This part is the openwork centre of a wall clock: fixed gear wheels and links, with the wall showing between them, which also carry the movement. z = 0 at the wall; radii from the centre.

- Movement: 56 mm square, corners rounded 4 mm, from z = 3.5 to 19.5. A rubber washer brings its seat to z = 20.5. Its 8 mm bush ends at z = 26 and must also take 2.5 mm of washer and nut. It must not turn, and must be hidden from viewers up to 45° off to the side.
- Case: four boss ends at z = 9, radius 142, on the axes, with pilots for 2.9 mm screws driven from behind. The dial's opening has radius 135; the dial's face is at z = 24.6.
- The hour hand sweeps to radius 113, its lowest edge at z = 27.4. Keep 2 mm clear.

A thumb fitting the cell pushes forward with 50 N. Quantity: 20,000 a year.

Wheels, links and hub stand at different heights, so one ABS moulding, sprayed, replaces a stack of cut layers. Everything opens to front or back with no undercut, and the thick shapes are cored from behind to walls of 2 to 2.5 mm.

The hub is 130 mm across, well past the movement's corners at 38 mm. Its 2.5 mm face leaves 0.5 mm of bush beyond the nut. Four ribs stand 0.3 mm off the movement's sides and stop it turning. The central sprue is drilled out to 8.5 mm for the bush.

All four wheels overlap both hub and border ring, so the thumb's 50 N passes through them to four lugs that bear on the case's bosses, 12.5 N each on average.

The border wall, radius 134.5, rises to z = 25.2 and hides the dial's cut edge. The highest axle end under the hour hand is at z = 25.0, which leaves 2.4 mm.

The model, in build123d:

```python
"""Gear lattice."""

from collections import namedtuple
from build123d import *

WALL = 2.5
SKIRT = 2
RIB = 1.4
DRAFT = 1
SHUT_OFF = 3
CLEAR_D = 3.5
LUG_R = 142
LUG_W = 12
LATTICE_SCREWS = PolarLocations(LUG_R, 4).local_locations
BACK_Z, LINK_Z, WHEEL_Z, CRANK_Z, HUB_Z, BORDER_Z = 6.5, 13.5, 19, 21.5, 23, 25.2
RING_Z = BACK_Z + WALL
BORDER_R, RING_R = 134.5, 120
HUB_R, HUB_ROUND, HUB_LEDGE, BEAD_R, BEAD_W, STUD_R, STUD_D, STUDS = 65, 3.5, 1.3, 59.5, 2.4, 52, 6, 12
HEAD_D, AXLE_H = 10.5, 3
TAB_R, TAB_W, TAB_SCREW_R = 104, 22, 118
RACK_R, RACK_W, RACK_FLANK, RACK_TEETH, RACK_FROM, RACK_PITCH = 111, 7.5, 84, 7, 75, 8
GUSSET = [(124, -41), (107, -41), (107, -50.5), (100, -50.5), (100, -59), (68, -59), (68, -108), (100, -82)]
Teeth = namedtuple("Teeth", "count first root_r tip_r base land")
Spokes = namedtuple("Spokes", "count first inner_r outer_r width")
Holes = namedtuple("Holes", "count first spread circle_r width arc")
Wheel = namedtuple("Wheel", "at teeth spokes holes boss_r boss_h", defaults=(None, 0, 0))
WHEELS = (Wheel((-74, 47), Teeth(18, 1, 36.5, 43, 8.5, 5), Spokes(6, 30, 7.5, 12, 3), Holes(5, 110, 300, 26.5, 10, 24)),
          Wheel((67.5, 63), Teeth(16, 0, 53.5, 59, 11.5, 8), Spokes(8, 0, 7.5, 21.5, 4.5), Holes(3, -45, 270, 38.5, 19, 0)),
          Wheel((-55.5, -64), Teeth(12, 10, 35.5, 43, 9, 4), Spokes(8, 23, 15, 30, 5.5), boss_r=13.5, boss_h=3),
          Wheel((51.5, -57.5), Teeth(24, 7.5, 47, 53, 7.5, 3.5), Spokes(6, 6, 17.5, 37.5, 5.5), Holes(5, -2, 360, 11, 7, 0), 17, 2))
Link = namedtuple("Link", "path knee_r width face screws")  # screws: the slot angle of the dummy screw at a point of the path
CRANK = Link([(-56, 67), (-11.5, 105.5), (27.5, 74)], 14, 16, CRANK_Z, {0: 0, 1: -50, 2: 10})
LINK_KNEE, LINK_W = 10, 13
LEFT_LINK = Link([(-85.5, 15), (-103.5, -12.5), (-71, -37.5)], LINK_KNEE, LINK_W, LINK_Z, {1: 30})
RIGHT_LINK = Link([(72, 10), (98, -10.5), (85, -39)], LINK_KNEE, LINK_W, LINK_Z, {1: 25})
LINKS = CRANK, LEFT_LINK, RIGHT_LINK
MOVEMENT_W = 56
MOVEMENT_CORNER = 4
POCKET_PLAY = 0.3
POCKET_H = 7
BUSH_HOLE = 8.5
ON_BASE = Align.CENTER, Align.CENTER, Align.MIN


def level(z, at=(0, 0)):
    return Plane((*at, z))


def sunk(sketch, top, bottom, taper):
    """The sketch as a solid that narrows from top to bottom."""
    return extrude(sketch, top - bottom, taper=taper, mode=Mode.PRIVATE).mirror(level(top / 2))


def between(spokes):
    """The windows between the spokes of a wheel."""
    with BuildSketch() as ring:
        Circle(spokes.outer_r)
        Circle(spokes.inner_r, mode=Mode.SUBTRACT)
        with PolarLocations(spokes.outer_r, spokes.count, spokes.first):
            Rectangle(2 * spokes.outer_r, spokes.width, mode=Mode.SUBTRACT)
    return ring.sketch


def dome(diameter, height, slot=0):
    with BuildPart() as head:
        with BuildSketch(Plane.XZ):
            with BuildLine():
                arc = TangentArc((0, height), (diameter / 2, 0), tangent=(1, 0))
                Polyline(arc @ 1, (0, 0), arc @ 0)
            make_face()
        revolve()
        if slot:
            Box(2 * diameter, slot, diameter, mode=Mode.SUBTRACT)
    return head.part


def hub(inset=0, drop=0):
    with BuildPart() as drum:
        with BuildSketch(level(BACK_Z)):
            Circle(HUB_R - inset)
        extrude(amount=HUB_Z - BACK_Z - drop, taper=DRAFT)
    return drum.part


def spine(link):
    """A link's centre line, rounded at the knee."""
    with BuildLine(mode=Mode.PRIVATE) as centre:
        FilletPolyline(*link.path, radius=link.knee_r)
    return centre.wire()


def link_bar(link, inset=0, drop=0):
    with BuildPart() as bar:
        with BuildSketch(level(BACK_Z)):
            SlotArc(spine(link), link.width - 2 * inset)
        extrude(amount=link.face - BACK_Z - drop, taper=DRAFT)
    return bar.part


def wheel_disc(wheel, inset, drop):
    teeth = wheel.teeth
    foot, tip = teeth.root_r - inset - 1, teeth.tip_r - 1.5 * inset
    base, land = teeth.base / 2 - inset, max(teeth.land / 2 - inset, 0.8)
    with BuildPart() as disc:
        with BuildSketch(level(BACK_Z, wheel.at)):
            Circle(teeth.root_r - inset)
        with BuildSketch(level(BACK_Z, wheel.at)), PolarLocations(0, teeth.count, teeth.first):
            Polygon((foot, -base), (tip, -land), (tip, land), (foot, base), align=None)
        extrude(amount=WHEEL_Z - BACK_Z - drop, taper=DRAFT)
        if wheel.boss_r:
            with BuildSketch(level(WHEEL_Z - drop, wheel.at)):
                Circle(wheel.boss_r - inset)
            extrude(amount=wheel.boss_h, taper=DRAFT)
    return disc.part


def relief(inset=0, drop=0):
    """Hub, wheels and links as one solid; with its sides inset and its faces dropped, the hollow behind them."""
    with BuildPart() as body:
        add(hub(inset, drop))
        fillet(body.edges().sort_by(Axis.Z).last, HUB_ROUND - inset)
        add([*(wheel_disc(wheel, inset, drop) for wheel in WHEELS), *(link_bar(link, inset, drop) for link in LINKS)])
        with BuildSketch(level(BACK_Z)):
            Circle(BORDER_R - SKIRT / 2 - inset)
        extrude(amount=BORDER_Z, taper=DRAFT, mode=Mode.INTERSECT)
    return body.part


def window_outlines():
    with BuildSketch() as outlines:
        for wheel in WHEELS:
            with Locations(wheel.at):
                add(between(wheel.spokes))
                if holes := wheel.holes:
                    with PolarLocations(0 if holes.arc else holes.circle_r, holes.count, holes.first, holes.spread):
                        if holes.arc:
                            SlotArc(Edge.make_circle(holes.circle_r, start_angle=-holes.arc / 2, end_angle=holes.arc / 2), holes.width)
                        else:
                            Circle(holes.width / 2)
    return outlines.sketch


def wheel_windows():
    """All openings in the wheels, down to the face of the lower links."""
    with BuildPart() as windows:
        add(sunk(window_outlines(), CRANK_Z, LINK_Z, SHUT_OFF))
        add([hub(-HUB_LEDGE), link_bar(CRANK)], mode=Mode.SUBTRACT)
        Cylinder(BORDER_R - 2 * SKIRT, BORDER_Z, align=ON_BASE, mode=Mode.INTERSECT)
    return windows.part


def ornaments():
    """The hub's bead, the wheels' axle ends and the dummy screws."""
    with BuildPart() as details:
        with Locations((0, 0, HUB_Z)):
            Torus(BEAD_R, BEAD_W / 2)
            with PolarLocations(STUD_R, STUDS, rotate=False):
                add(dome(STUD_D, STUD_D / 5, slot=STUD_D / 5))
        with Locations([(*wheel.at, WHEEL_Z + wheel.boss_h) for wheel in WHEELS]):
            add(dome(HEAD_D, AXLE_H))
        pins = [Location(spine(link).closest_points(link.path[k])[0] + (0, 0, link.face), angle) for link in LINKS for k, angle in link.screws.items()]
        with Locations(pins, (-TAB_SCREW_R, 0, RING_Z), (TAB_SCREW_R, 0, RING_Z)):
            add(dome(HEAD_D, HEAD_D / 5, slot=HEAD_D / 5))
    return details.part


# Ribs that keep the movement from turning
with BuildSketch() as pocket, PolarLocations(MOVEMENT_W / 2 + POCKET_PLAY + RIB / 2, 4):
    Rectangle(RIB, MOVEMENT_W - 2 * MOVEMENT_CORNER)
# Where the lower links reach into windows, their ends hang from the windows' edges
with BuildSketch() as link_ends:
    with Locations(LEFT_LINK.path[0], LEFT_LINK.path[-1], RIGHT_LINK.path[-1]):
        ends = Circle(LINK_W / 2)
    add(window_outlines(), mode=Mode.INTERSECT)
    offset(amount=SKIRT)
    add(ends, mode=Mode.INTERSECT)
with BuildPart() as lattice:
    # Border: a flat ring, and the wall that lines the dial's opening
    with BuildSketch(Plane.XZ):
        Polygon((RING_R, BACK_Z), (BORDER_R + 0.3, BACK_Z), (BORDER_R, BORDER_Z), (BORDER_R - SKIRT, BORDER_Z),
                (BORDER_R - SKIRT - 0.4, RING_Z), (RING_R, RING_Z), align=None)
    revolve()
    # On the ring: two stepped gussets, two tabs and a row of inner teeth
    with BuildSketch(level(BACK_Z)):
        Polygon(*GUSSET, align=None)
        mirror(about=Plane.YZ)
        with PolarLocations(RING_R + 1, 2):
            Rectangle(RING_R + 1 - TAB_R, TAB_W, align=(Align.MAX, Align.CENTER))
        with PolarLocations(RING_R + 1, RACK_TEETH, RACK_FROM, RACK_TEETH * RACK_PITCH):
            Trapezoid(RACK_W, RING_R + 1 - RACK_R, RACK_FLANK, rotation=90, align=(Align.CENTER, Align.MIN))
        with Locations(LATTICE_SCREWS):  # screw lugs
            SlotCenterPoint((BORDER_R - LUG_R, 0), (0, 0), LUG_W)
            Circle(CLEAR_D / 2, mode=Mode.SUBTRACT)
    extrude(amount=WALL)
    add(relief())
    add(relief(SKIRT, WALL), mode=Mode.SUBTRACT)  # cored from behind
    add([ornaments(), sunk(link_ends.sketch, WHEEL_Z - WALL, LINK_Z - WALL, DRAFT), sunk(pocket.sketch, HUB_Z - WALL, HUB_Z - WALL - POCKET_H, DRAFT)])
    add(wheel_windows(), mode=Mode.SUBTRACT)
    with Locations([(*wheel.at, WHEEL_Z + wheel.boss_h - WALL) for wheel in WHEELS]):
        add(dome(HEAD_D - SKIRT, AXLE_H), mode=Mode.SUBTRACT)  # hollows behind the axle ends
    Hole(BUSH_HOLE / 2, BORDER_Z)

result = lattice.part
```
